- Carries one gear wheel and two cranks that beat an aircraft's wings 30 times a second.
- Datum: the middle of its bearing, on the axis. The bearing has a 1.05 mm bore and reaches 0.95 mm to each side.
- Left: wheel hub from 1.0 to 2.9 mm, then a crank from 2.9 to 3.6 mm.
- Right: a round spacer, glued on, from 1.0 to 2.9 mm, then a crank from 2.9 to 3.6 mm.
- Both cranks must point the same way, or the wings beat unevenly.
- The wheel brings in up to 5 mN·m at stall. If one wing jams, its crank takes all of it.
- That crank's connecting rod then pulls 2.5 N, 4.8 mm from the datum.
- Bores in wheel and cranks will be made to suit the shaft.
- Annual need: five.

The cranks' alignment and the drive both rest on this shaft, so it has flats for the parts that must not turn on it. Both flats lie in the same plane, which puts the cranks in phase without a jig.

Hard spring steel wire of 1.0 mm already has the smooth surface that the bearing needs. It is cut to 7.2 mm and only the flats are ground, 0.3 mm from the axis. The left one is 2.6 mm long and serves wheel and crank; the right one is 0.7 mm, for the crank alone. Between them the shaft stays round for bearing and spacer.

The weakest section is where the left flat starts, 1.0 mm from the middle. There 2.5 N × 3.8 mm = 9.5 N·mm on a modulus of 0.068 mm³ gives about 140 MPa, far below what spring steel takes.

The model, in build123d:

```python
"""Crankshaft."""

from build123d import *

CRANK_WHEEL_Y = 1.0
SHAFT_D, SHAFT_FLAT = 1.0, 0.3  # flats clock the wheel and both cranks
CRANK_Y = 2.9
CRANK_T = 0.7
SHAFT_END = CRANK_Y + CRANK_T

with BuildPart() as shaft:
    Cylinder(SHAFT_D / 2, 2 * SHAFT_END)
    with Locations((SHAFT_FLAT, 0, CRANK_WHEEL_Y)):
        Box(SHAFT_D, SHAFT_D, SHAFT_END, align=(Align.MIN, Align.CENTER, Align.MIN), mode=Mode.SUBTRACT)
    with Locations((SHAFT_FLAT, 0, -CRANK_Y)):
        Box(SHAFT_D, SHAFT_D, SHAFT_END, align=(Align.MIN, Align.CENTER, Align.MAX), mode=Mode.SUBTRACT)

result = shaft.part
```
